A welding robot's base swing ends when a bar on its turret meets an upright pin, and this part keeps that pin standing on the pedestal's 15 mm steel deck. The datum is the pin's axis, 168 mm from the swing axis, and the deck's top. The pin is 22 mm thick, of steel with 345 MPa yield, and is struck along the tangent from either side with 7.1 kN at a height of 56.5 mm; the bar's underside passes at 47 mm. The pin is pressed into this part with 0.04 mm of interference, and below it an 18 mm spigot goes 14 mm deep into the deck's own hole. A 6 mm gauge pin that marks the axis's zero must find a hole 24 mm along the tangent from the pin. The pedestal's shell curves past 25 mm outside the pin's axis. It is dry inside, and ten are needed a year.

The blow bends the pin where it leaves its support, so the support's height settles the stress. Standing on the deck alone, the pin would see 7.1 kN × 56.5 mm / 1,045 mm³ = 384 MPa and bend, its thinner spigot sooner still. A block 15 mm high shortens the lever to 41.5 mm and the stress to 282 MPa, and stays well under the passing bar.

It is laser-cut from S235 plate, which welds readily to the deck. The 70 mm side lies along the blow: the tipping moment of 401 N·m then lifts one end with at most 5.7 kN, as the spigot takes a share. Across, 34 mm leaves 6 mm of steel each side of the pin and stays inside the shell. The corners have 5 mm radii.

The 22 mm hole goes right through, so that the spigot reaches the deck, and the gauge hole is reamed 7 mm deep. Both are made after welding, so that heat cannot move them.

The part in CadQuery (millimetres):

```python
"""Stop block. Welded on the deck; x runs outward."""

import cadquery as cq

GAUGE = 6
GAUGE_DEPTH = 7
STOP_BLOCK = (34, 70, 15)
STOP_PIN_D = 22
J1_GAUGE = (0, 24)  # in the stop block

height = STOP_BLOCK[2]
stop = (
    cq.Workplane("XY")
    .box(*STOP_BLOCK, centered=(True, True, False))
    .edges("|Z")
    .fillet(5)
    .faces(">Z")
    .workplane(origin=(0, 0, height))
    .hole(STOP_PIN_D)
    .pushPoints([J1_GAUGE])
    .hole(GAUGE, GAUGE_DEPTH)
    .pushPoints([J1_GAUGE])
    .hole(GAUGE - 0.2, GAUGE_DEPTH + 1)
)

result = stop
```
